Where a 25 kV cable enters an elbow plug, this piece continues the plug's earthed jacket on to the cable's screen and eases the electric stress where that screen stops. Heights are measured down from the probe's axis.

The plug's leg is 48 mm outside and ends at 96 mm; this piece laps over its last 14 mm. Insulation, 43 mm across at the leg's end, is later injected inside it and runs down to the cable. The cable's insulation is 20.5 to 24.5 mm across and its screen, which ends at 160 mm, is 22.5 to 26.5. A marker band 12 mm high and 1.2 thick sits round the lap. A 14 AWG drain wire, 1.6 mm thick, must be tied on at either side.

It must conduct, seal out water at -40 to +65 °C, and come off cores that draw straight. The yearly need is 150,000.

Conductive EPDM does both jobs: it carries the earth and stretches to seal. It is injection moulded, and the cone's core leaves by the wide top, since the narrow neck would have to stretch to over twice its width to let it out.

The neck's bore is 21 mm, which stretches 7 to 26% over the screen, with a 2 mm wall and a flared mouth to start the cable. Above the screen's end the bore is 19 mm, and then the inside opens as a cone. It leaves the cable on a 40 mm radius, because a sharp start would gather the field at that line.

The collar is bored 48.1 mm for a cemented lap. Its groove is 1.2 mm deep and 12.6 high, so the band lies flush with 0.3 mm of play at each edge. Two ears, 4.5 mm thick, have 3.2 mm holes, twice the wire's thickness, so it threads through easily and can be twisted.

The model, in CadQuery:

```python
"""Entry shield."""

from math import radians, tan
import cadquery as cq

ENTRY_Z = -190  # the cable mouth, below the probe
LEG_R = 24
WALL = 2.5
LEG_END = -96
LEG_IN_R = LEG_R - WALL
COLLAR_TOP, COLLAR_END, COLLAR_R = -82, -100.5, 27
BAND_TOP, BAND_H, BAND_T = -86, 12, 1.2
BAND_PLAY = 0.3
LAP_R = LEG_R + 0.05
STEP_Z, STEP_R, CONE_Z, CONE_R, NECK_Z, NECK_R = -102.5, 20, -106, 19, -156, 12.5
LIP_R, LIP_T, FLARE_H = 15, 1.5, 6
EAR_X, EAR_Z, EAR_R, EAR_T, EAR_HOLE, EAR_SLOPE = 23, -117.5, 6, 4.5, 3.2, 30
BORE_R = 9.5  # stretches 8 to 29% over cable insulation of 20.5 to 24.5
NECK_IN_R, LEAD_IN_R, SCREEN_END = 10.5, 13.5, -160  # seat for the cable's screen, 22.5 to 26.5
STRESS_END, RUN_OUT_R = -152, 40  # the stress cone leaves the cable on a tangent


def outline(*corners):
    """A polygon; a third number rounds that corner."""
    points = [c[:2] for c in corners]
    shape = cq.Sketch().polygon(points + points[:1])
    for u, v, radius in (c for c in corners if len(c) == 3):
        shape = shape.vertices(cq.selectors.NearestToPointSelector((u, v, 0))).fillet(radius).reset()
    return shape


def turned(*corners):
    """A half section of (x, z) corners, spun about Z."""
    return cq.Workplane("XZ").placeSketch(outline(*corners)).revolve(360, (0, 0, 0), (0, 1, 0))


def entry_outside():
    groove_r, groove_top, groove_end = COLLAR_R - BAND_T, BAND_TOP + BAND_PLAY, BAND_TOP - BAND_H - BAND_PLAY
    ear_foot, ear_apex = EAR_Z - EAR_R, EAR_X + EAR_R / tan(radians(EAR_SLOPE / 2))
    # Collar with the band's groove, stress cone, neck and lip
    entry = turned((0, COLLAR_TOP), (COLLAR_R, COLLAR_TOP, 2), (COLLAR_R, groove_top), (groove_r, groove_top), (groove_r, groove_end), (COLLAR_R, groove_end),
                   (COLLAR_R, COLLAR_END, 2), (STEP_R, STEP_Z, 1.5), (STEP_R, CONE_Z + 1, 1), (CONE_R, CONE_Z), (NECK_R, NECK_Z, 8),
                   (NECK_R, ENTRY_Z + FLARE_H, 10), (LIP_R, ENTRY_Z + LIP_T, 0.8), (LIP_R, ENTRY_Z, 0.8), (0, ENTRY_Z))
    # Ears for the 14 AWG earth wire
    ear = outline((NECK_R, ear_foot), (ear_apex, ear_foot, EAR_R), (NECK_R, ear_foot + (ear_apex - NECK_R) * tan(radians(EAR_SLOPE))))
    hole = cq.Workplane("XZ").center(EAR_X, EAR_Z).circle(EAR_HOLE / 2).extrude(EAR_T, both=True)
    ears = (
        cq.Workplane("XZ")
        .placeSketch(ear)
        .extrude(EAR_T / 2, both=True)
        .faces("|Y").edges().fillet(1)
        .cut(hole)
        .mirror("YZ", union=True)
    )

    def at_ear_root(edge):
        """Whether an edge runs where an ear meets the stress cone."""
        center = edge.Center()
        return NECK_R < abs(center.x) < CONE_R and ear_foot - 1 < center.z < CONE_Z - 1.5

    return entry.union(ears).edges().filter(at_ear_root).fillet(1)


def cone_room():
    """The inside of the stress cone, which the insulation fills."""
    return turned((0, LEG_END), (0, SCREEN_END), (BORE_R, SCREEN_END), (BORE_R, STRESS_END, RUN_OUT_R), (CONE_R - WALL, STEP_Z, 12), (LEG_IN_R, LEG_END))


def cable_bore():
    """Funnel and seat for the cable's screen."""
    return turned((0, ENTRY_Z), (LEAD_IN_R, ENTRY_Z), (NECK_IN_R, ENTRY_Z + FLARE_H, 6), (NECK_IN_R, SCREEN_END - 2), (BORE_R, SCREEN_END), (0, SCREEN_END))


lap = cq.Workplane("XY", origin=(0, 0, LEG_END)).circle(LAP_R).extrude(COLLAR_TOP - LEG_END)
shield = entry_outside().cut(lap).cut(cone_room()).cut(cable_bore())

result = shield
```
